- Shell and feet of a motor that carries a vacuum pump, 13 kg in all. 10,000 a year.
- Datum: shaft axis, 71 mm above the mounting plate, and the rear joint face.
- End shields: joint faces at 0 and 101 mm; 3 mm spigots, 109.96 mm rear, 107.96 mm front. M4 tie bolts join them, 63.3 mm from the axis at 30°, 150° and 270°.
- Stator core: 110.18 mm diameter, steel, at 13.5 to 73.5 mm, up to 150 °C, 1.3 N·m.
- Mounting screws: M6, 112 mm across by 80 mm along, centred at 50.5 mm.
- Terminal box: on the right, 63 mm out, centred at (60.5 along, 5.5 up); M4 screws on a 60 mm square. Inside it, the terminal board needs M3 threads at (43.5, −3.5) and (67.5, −3.5), the earth screw M4 at (55.5, 23.5). Leads enter at (85, 0).
- A fan blows air forward along the outside. Dust, splashes, 5 to 40 °C.

Fins, feet and terminal pad can all run parallel to the shaft, so one extruded 6063-T6 section gives all three. It is cut to 101 mm, and foot holes 80 mm apart still have 7 mm of metal to each end.

The bore is 110 mm for 73.5 mm from the rear, then 108 mm. The 1 mm step stops the stator core in its place. The core is 0.18 mm larger than the bore and is shrunk in. At 150 °C aluminium outgrows steel by 11 × 10⁻⁶ × 110 × 130 = 0.16 mm, so a little grip remains.

The shell is 3.5 mm thick round the core. Most fins are 2.4 mm thick and about 9 mm high, and lie along the fan's air. The tie bolts run outside the shell, so they don't cut into the bore.

Behind the pad the section is solid from 21 mm below the axis to 28 mm above. The board and earth threads can therefore be blind and don't break into the motor.

CAD program (build123d, mm):

```python
"""Frame."""

import math
from build123d import *

SHAFT_H = 71
FRAME_Y = 77.5
REAR_Y = 178.5
LEAD_Y = 93.5
CORE_Y = 135
PITCH = {3: 0.5, 4: 0.7, 5: 0.8, 6: 1}  # ISO 261 coarse threads
BOARD_THREAD = 5.3
EARTH_THREAD = 9
SHELL_R = 58.5
FRAME_L = REAR_Y - FRAME_Y
FINS = [(-73, 68, 2.4), (-62, 68, 2.4), (-40, 68, 2.4), (-31, 63, 2.4), (70, 67.5, 3), (81.5, 64, 2.4), (94, 67.5, 3), (106, 66.5, 2.4)]  # angle, tip radius, thickness
FINS += [(angle, 67.5, 2.4) for angle in (118, 130, 142, 158, 170, 182, 194, 206, 220, 242, 253, 264, 276)]
HOOK_FINS = [[(24, 52), (28.5, 50), (31.5, 54), (34.8, 54.8), (33.6, 58.7), (29.5, 57.5), (27, 55.7)], [(33, 47), (36.5, 44.5), (40.3, 48), (38.5, 51), (36, 50)]]
PLATE_SLOTS = [(-3, 64.3), (20.6, 61.4)]
FOOT = [(33, -45), (41, -55), (41, -68), (69, -68), (69, -64.5), (47.3, -64.5), (47.3, -53.5), (38, -42)]
FOOT_RAILS, RAIL_H, FOOT_T = [(48.5, 52.3), (61.3, 64), (66.7, 69)], 3, 6.5
FOOT_ACROSS, FOOT_ALONG, FOOT_HOLE = 112, 80, 7
PAD_X, PAD_W, PAD_T, PAD_RISE, PAD_WEB = 63, 71, 4.2, 5.5, (-21, 28)
LEAD_HOLE, LEAD_IN, FRONT_BORE = 10, 1, 108  # the stator stops on the narrower front bore
STATOR_D = 110
CORE_L = 60
STATOR_STOP = REAR_Y - CORE_Y + CORE_L / 2
BOX_Y = 118
BOX_SCREW_STEP = 60
STUD_STEP = 12
BOARD_X = 5
BOARD_UP = -9
EARTH_AT = (5, 18)
DOWN = (Align.CENTER, Align.CENTER, Align.MAX)
OUTWARD = (Align.MIN, Align.CENTER)


def on_circle(radius, angle, centre=(0, 0)):
    return centre[0] + radius * math.cos(math.radians(angle)), centre[1] + radius * math.sin(math.radians(angle))


CORNERS = [(-1, -1), (1, -1), (1, 1), (-1, 1)]
FOOT_HOLES = [(i * FOOT_ACROSS / 2, j * FOOT_ALONG / 2) for i, j in CORNERS]
BOX_SCREWS = [(i * BOX_SCREW_STEP / 2, j * BOX_SCREW_STEP / 2) for i, j in CORNERS]
LEAD_AT = (LEAD_Y - BOX_Y, -PAD_RISE)
BOARD_SCREWS = [(BOARD_X + i * STUD_STEP, BOARD_UP) for i in (-1, 1)]
PAD_FACE = Plane((PAD_X, PAD_RISE, REAR_Y - BOX_Y), (0, 0, -1), (1, 0, 0))
SOLE = Plane((0, RAIL_H - SHAFT_H, FRAME_L / 2), (1, 0, 0), (0, -1, 0))


def drill(places, d, top, depth, face=Plane.XY):
    with Locations(*[face.location * Pos(x, y, top) for x, y in places]):
        Cylinder(d / 2, depth, align=DOWN, mode=Mode.SUBTRACT)


def tap(places, d, top, depth, face=Plane.XY):
    """Blind tapped holes, drilled two pitches deeper than the thread."""
    drill(places, d, top, depth, face)
    drill(places, d - PITCH[d], top, depth + 2 * PITCH[d], face)


def frame_section(bore):
    with BuildSketch() as foot:
        Polygon(*FOOT, align=None)
        for corner, radius in ((1, 3), (2, 7.4), (4, 1.5), (5, 3), (6, 3)):
            fillet(foot.vertices().sort_by_distance((*FOOT[corner], 0))[0], radius)
        for x0, x1 in FOOT_RAILS:
            with Locations((x0, -SHAFT_H)):
                Rectangle(x1 - x0, RAIL_H, align=Align.MIN)
        mirror(about=Plane.YZ)
    with BuildSketch() as hooks:
        for outline in HOOK_FINS:
            Polygon(*outline, align=None)
        fillet(hooks.vertices(), 0.6)
    with BuildSketch() as section:
        Circle(SHELL_R)
        add([foot.sketch, hooks.sketch])
        for angle, tip, thickness in FINS:
            with Locations(on_circle(tip / 2, angle)):
                SlotOverall(tip, thickness, rotation=angle)
        with Locations(*PLATE_SLOTS):
            Circle(0.8, mode=Mode.SUBTRACT)
        with Locations((PAD_X - PAD_T, PAD_RISE)):
            RectangleRounded(PAD_T, PAD_W, 0.6, align=OUTWARD)
        with Locations((0, PAD_WEB[0])):
            Rectangle(PAD_X - 1, PAD_WEB[1] - PAD_WEB[0], align=Align.MIN)
        Circle(bore / 2, mode=Mode.SUBTRACT)
    return section.sketch


with BuildPart() as frame:
    extrude(frame_section(FRONT_BORE), FRAME_L, dir=(0, 0, 1))
    drill([(0, 0)], STATOR_D, STATOR_STOP, STATOR_STOP)
    for end, lead in ((0, LEAD_IN), (-1, LEAD_IN / 2)):
        chamfer(frame.faces().sort_by(Axis.Z)[end].inner_wires()[0].edges(), lead)
    drill(FOOT_HOLES, FOOT_HOLE, 0, FOOT_T, SOLE)
    drill(BOX_SCREWS, 4, 0, PAD_T + 1.5, PAD_FACE)
    drill([LEAD_AT], LEAD_HOLE, 0, 12, PAD_FACE)
    tap(BOARD_SCREWS, 3, 0, BOARD_THREAD, PAD_FACE)
    tap([EARTH_AT], 4, 0, EARTH_THREAD, PAD_FACE)

result = frame.part
```
